Two identical gears turn the drive through 90 degrees at a ratio of 1:1, straight after the motor. That makes 600 a year, and we have no machine that generates bevel teeth.

Distances run along the gear's axis from the point where both axes cross. Each gear sits on a 14 mm shaft with a 5 x 5 x 10 key, centred at 21.5 and rising to 9 mm from the axis. Behind it is a bearing whose face lies at 28, with a shim of 0.2 to 0.8 mm between them to set the mesh. In front, a 20 mm shim and a circlip must find room from 15.5 inward. The housing bore round the gear is 44 mm.

Speed is 5,500 rpm both ways, with 1.7 N m steady and 4.9 N m at peak, in fluid grease for life.

I take 20 straight teeth of module 2, 8 mm wide. The gear is then 42.8 mm across the tips and clears the 44 mm bore by 0.6 mm all round. At the teeth's mean radius of 17.2 mm the peak force is 4.9 / 0.0172 = 285 N, which is light for this size. Wear and noise at 11.5 m/s are the harder part.

Straight flanks can be milled in fine steps on an ordinary machining centre; curved teeth would need five axes or the generator we lack. The blank is turned from 16MnCr5, toothed, case-hardened and smoothed in the tumbler, and its bore is ground last. The flanks aren't lapped, so I expect some whine, and I thin each tooth by 0.1 mm for play.

The front face is set back to 15.5, behind the teeth's inner ends, which makes room for shim and circlip. The back lies at 27.5, where a 0.5 mm shim is the middle of the range.

The model, in build123d:

```python
"""Bevel gear. Straight teeth that taper to the apex at the origin; a gap lies on +x, over the keyway."""

from collections import namedtuple
from math import acos, cos, pi, radians, sin, sqrt, tan
from build123d import *

LEAD = 0.4  # lead-in on shaft ends, spigots and bores
SLIP = 0.03  # play of a keyed hub: the shaft is so much under the bore, and the keyway so much wider than its key
Key = namedtuple("Key", "width length sunk")
HUB_KEY = Key(5, 10, 3)
BEVEL_MODULE, BEVEL_TEETH, BEVEL_WIDTH, BEVEL_PLAY = 2, 20, 8, 0.1
BEVEL_CONE = BEVEL_MODULE * BEVEL_TEETH / sqrt(2)
BEVEL_FRONT, BEVEL_BACK, BEVEL_BORE, BEVEL_HUB = 15.5, 27.5, 14, 31
BEVEL_KEYWAY, KEYWAY_CORNER = BEVEL_BORE / 2 + 2.3, 0.5
PRESSURE = 20
Turned = namedtuple("Turned", "outer inner grooves", defaults=((), ()))


def mirrored(x, y):
    return [(x, y), (-x, y), (-x, -y), (x, -y)]


def contour(z, *steps, side=1, lead=LEAD):
    """(radius, z) along steps of (diameter, the z at which it ends), with a lead-in on every corner that stands out. side is -1 in a bore."""
    points = []
    for k, (d, end) in enumerate(steps):
        r = d / 2
        drops = [side * (r - steps[j][0] / 2) if 0 <= j < len(steps) else r for j in (k - 1, k + 1)]
        first, last = (min(lead, max(drop, 0) / 2) for drop in drops)
        points += [(r - side * first, z), (r, z + first)] if first else [(r, z)]
        points += [(r, end - last), (r - side * last, end)] if last else [(r, end)]
        z = end
    return points


def bore(z, *steps, lead=LEAD):
    return contour(z, *steps, side=-1, lead=lead)


def rounded_box(x, y, length, width, radius):
    return [(x + u, y + v, radius) for u, v in mirrored(length / 2, width / 2)]


def half_tooth(module, teeth, shift, play, r):
    """Half the angle that an involute tooth fills at radius r, in radians."""
    involute, alpha = lambda a: tan(a) - a, radians(PRESSURE)
    base = module * teeth / 2 * cos(alpha)
    return (pi / 2 + 2 * shift * tan(alpha) - play / module) / teeth + involute(alpha) - involute(acos(min(base / r, 1)))


def bevel_gap():
    """Half of one tooth gap on the back cone, root first: (across, above the pitch cone)."""
    teeth, module = BEVEL_TEETH * sqrt(2), BEVEL_MODULE
    gap = lambda r: pi / teeth - half_tooth(module, teeth, 0, BEVEL_PLAY, r)
    flank = [(r * sin(gap(r)), r * cos(gap(r)) - BEVEL_CONE) for r in (BEVEL_CONE + module * k / 5 for k in range(-4, 7))]
    return [(flank[0][0] - 0.07, -1.25 * module), *flank]


def on_bevel(across, above, scale=1.0):
    """A point of the back cone's section, moved toward the apex by scale."""
    return scale * (BEVEL_CONE + above) / sqrt(2), scale * across, scale * (BEVEL_CONE - above) / sqrt(2)


KEYWAY = rounded_box(BEVEL_KEYWAY / 2, 0, BEVEL_KEYWAY, HUB_KEY.width + SLIP, KEYWAY_CORNER)
BEVEL_TOE = 1 - BEVEL_WIDTH / BEVEL_CONE
HEEL_TIP, TOE_TIP = on_bevel(0, BEVEL_MODULE)[::2], on_bevel(0, BEVEL_MODULE, BEVEL_TOE)[::2]
BEVEL_BLANK = Turned(
    [(TOE_TIP[0] - (BEVEL_FRONT - TOE_TIP[1]), BEVEL_FRONT), TOE_TIP, HEEL_TIP, (HEEL_TIP[0] - 5, HEEL_TIP[1] + 5), (BEVEL_HUB / 2, HEEL_TIP[1] + 5), (BEVEL_HUB / 2, BEVEL_BACK - LEAD), (BEVEL_HUB / 2 - LEAD, BEVEL_BACK)],
    bore(BEVEL_FRONT, (BEVEL_BORE, BEVEL_BACK)))


def outline(points):
    """A face through (x, y) or (x, y, corner radius)."""
    with BuildSketch() as sketch:
        with BuildLine():
            Polyline([p[:2] for p in points], close=True)
        make_face()
        for x, y, r in (p for p in points if len(p) > 2 and p[2]):
            fillet(sketch.vertices().sort_by_distance((x, y, 0))[0], r)
    return sketch.sketch


def groove_section(groove):
    floor = groove.d / 2
    mouth = floor + (-2 if groove.inside else 2)
    return [(floor, groove.start), (mouth, groove.start), (mouth, groove.start + groove.width), (floor, groove.start + groove.width)]


def turned_section(piece):
    """The half section of a turned piece, with its grooves."""
    (_, start), (_, end) = piece.outer[0], piece.outer[-1]
    inner = list(piece.inner) or [(0, start), (0, end)]
    with BuildSketch() as sketch:
        add(outline(piece.outer + inner[::-1] + [(0, start)] * (inner[0][1] > start)))
        for groove in piece.grooves:
            add(outline(groove_section(groove)), mode=Mode.SUBTRACT)
    return Plane.XZ * sketch.sketch


with BuildPart() as gap:
    for near in (BEVEL_TOE - 0.06, 1.06):
        flank = bevel_gap()
        with BuildSketch(Plane(on_bevel(0, 0, near), x_dir=(0, 1, 0), z_dir=(-1, 0, -1))):
            with BuildLine():
                for way in (-1, 1):
                    points = [(way * near * u, near * v) for u, v in flank]
                    Line(points[:2])
                    Spline(points[1:])
                for u, v in (flank[0], flank[-1]):
                    Line((-near * u, near * v), (near * u, near * v))
            make_face()
    loft(ruled=True)
with BuildPart() as part:
    revolve(turned_section(BEVEL_BLANK), Axis.Z)
    with PolarLocations(0, BEVEL_TEETH):
        add(gap.part, mode=Mode.SUBTRACT)
    extrude(outline(KEYWAY), BEVEL_BACK, dir=(0, 0, 1), mode=Mode.SUBTRACT)

result = part.part
```
